This is the lower part of a show drone's battery case, which is slid in and out by hand at every change. From the drone's centre (y toward the tail) and the ground, in mm, it slides on rails at height 39.45 through an opening 42.6 wide, ends at y = -37 in front, where the drone's front wall slopes in to y = -35.75 at the rails' height, and is closed for good by a lid at 75.8; it holds four stacked cells, 38 wide, 60 long and 35.2 high in all, and in front of them an upright circuit board, 33 wide and 1.2 thick, with its back at y = -29.2 and a spacer plate 1.7 behind that. A socket 17 wide and 6 high looks forward at height 77.5. Unplugging takes about 15 N, a 10 g landing puts 22 N on the floor, the case must resist flame, and 20,000 are needed a year.

A case round lithium cells should resist flame and never be opened by a user. I mould it in PC-ABS V0 and weld the lid on by ultrasound. A tongue 0.5 mm wide round the rim locates the lid and forms the weld. A flat tongue 0.8 mm high would give the ultrasound no edge to melt first, so it is moulded 0.65 mm high, with an energy director on top, a ridge 0.44 mm wide and 0.35 mm high, which melts and brings it to 0.8 mm.

The walls are 1.1 mm. The tray is 42 mm wide at the rim and tapers by 0.7 degrees, so it leaves the mould and enters the opening easily. The 22 N of a landing passes through the floor into the rails.

Ribs stand in the gap between board and spacer. They back the spacer, so cells that surge forward push partly on the side walls and not only on the board. A low rib in front keeps the board's foot in place.

For the 15 N pull, an upright fin reaches 10.8 mm behind the tail and ends in a lip 6 to 6.6 mm wide for the fingertips. It is 28 mm high, and drafted so that it draws with the tray.

The model, in build123d:

```python
"""Pack tray. As moulded, before it is welded: a 60 degree energy director runs round the top of its tongue."""

import math
from build123d import *

RIB = 0.9
DRAFT = 1
FLOOR = 37
BOARD = 1.2
PACK_HALF, PACK_NOSE, PACK_TAIL, PACK_CHAMFER, PACK_CORNER, PACK_WALL = 21, -37, 42.7, (13.5, -29.5), 2.5, 1.1
PACK_LOW = FLOOR + 2.5
PACK_SEAM = 75.8
PACK_DRAFT = 0.7
PACK_RAKE = 5.5
WELD_STEP = 0.8
WELD_PLAY = 0.05
DIRECTOR = (0.44, 0.35)  # the energy director's base and height
PACK_GRIP, GRIP_LOW, GRIP_THICK = (10, 6), 48, 1.1  # an upright fin to pull the pack by: its length and the width of its lip
PACK_BOARD_Y = -29.2
SPACER_GAP = 1.7
BLADE_Z = 77.5
CONNECTOR_WIDE = 17
CUT = Mode.SUBTRACT


def tan(degrees):
    return math.tan(math.radians(degrees))


def level(z):
    return Plane.XY.offset(z)


def both_sides(points):
    """An outline from its right half."""
    return list(points) + [(-x, y) for x, y in reversed(points)]


def rib(a, b, tip, root, thick=RIB):
    """A drafted rib from a to b, so thick at the height tip."""
    along, grow = Vector(*b) - Vector(*a), 2 * abs(root - tip) * tan(DRAFT / 2 + 0.1)
    middle = (Vector(*a) + Vector(*b)) / 2
    ends = [Wire.make_rect(along.length + g, thick + g, Plane(middle + Vector(0, 0, z), x_dir=along, z_dir=(0, 0, 1))) for z, g in ((tip, 0), (root, grow))]
    return Solid.make_loft(ends, ruled=True)


def pack_plan(inset):
    with BuildSketch() as plan:
        Polygon(*both_sides([(PACK_CHAMFER[0], PACK_NOSE), (PACK_HALF, PACK_CHAMFER[1]), (PACK_HALF, PACK_TAIL)]), align=None)
        fillet(plan.vertices().group_by(Axis.Y)[-1], PACK_CORNER)
        fillet([v for v in plan.vertices() if v.Y < 0], 3)
        if inset:
            offset(amount=-inset)
    return plan.sketch


def pack_half(end, inset=0):
    """The tray or the lid as a solid from the seam to its end. With an inset: its room."""
    way = 1 if end > PACK_SEAM else -1
    past = 1.5 * bool(inset)
    with BuildPart() as half:
        with BuildSketch(level(PACK_SEAM - way * past)):
            add(pack_plan(inset))
        extrude(amount=way * (abs(end - PACK_SEAM) - inset + past), taper=PACK_DRAFT)
        if way < 0:  # the nose leans back toward the floor, clear of the drone's sloping front wall
            split(bisect_by=Plane((0, PACK_NOSE + inset, PACK_SEAM - 2), z_dir=(0, 1, tan(PACK_RAKE))))
        fillet(half.faces().sort_by(Axis.Z)[-1 if way > 0 else 0].edges(), 0.3 if inset else 1.2)
    return half.part


def socket_way():
    return Solid.make_box(CONNECTOR_WIDE + 0.3, 4, 6.4, Plane((-CONNECTOR_WIDE / 2 - 0.15, PACK_NOSE - 1, BLADE_Z - 3.2)))


# The tongue is lower than the weld's step by what the melted director adds
(base, high), wide = DIRECTOR, PACK_WALL / 2 - WELD_PLAY
middle, tongue = PACK_WALL - wide / 2, WELD_STEP - base * high / 2 / wide

with BuildPart() as director:
    for way, mode in ((1, Mode.ADD), (-1, CUT)):
        with BuildSketch(level(PACK_SEAM + tongue)):
            add(pack_plan(middle - way * base / 2))
        extrude(amount=high, taper=way * 30, mode=mode)
    add(socket_way(), mode=CUT)

with BuildPart() as tray:
    add(pack_half(PACK_LOW))
    with BuildSketch(level(PACK_SEAM)):  # the weld's tongue
        add(pack_plan(PACK_WALL / 2 + WELD_PLAY))
    extrude(amount=tongue)
    end, lip = PACK_TAIL + PACK_GRIP[0], PACK_GRIP[1] / 2
    add([rib((0, PACK_TAIL - 0.8), (0, end), GRIP_LOW, PACK_SEAM, GRIP_THICK), rib((-lip, end), (lip, end), GRIP_LOW, PACK_SEAM, GRIP_THICK)])  # grip fin and its lip
    add([pack_half(PACK_LOW, PACK_WALL), socket_way()], mode=CUT)
    for side in (-1, 1):  # guides between the protection board and the spacer, which take the cells' push into the side walls
        y = PACK_BOARD_Y + SPACER_GAP / 2
        add(rib((side * 15.6, y), (side * (PACK_HALF - 1), y), PACK_SEAM - 4, PACK_LOW + 0.6, 1))
    add(rib((-10, PACK_BOARD_Y - BOARD - 0.6), (10, PACK_BOARD_Y - BOARD - 0.6), PACK_LOW + PACK_WALL + 1.5, PACK_LOW + 0.6))
    add(director.part)

result = tray.part
```
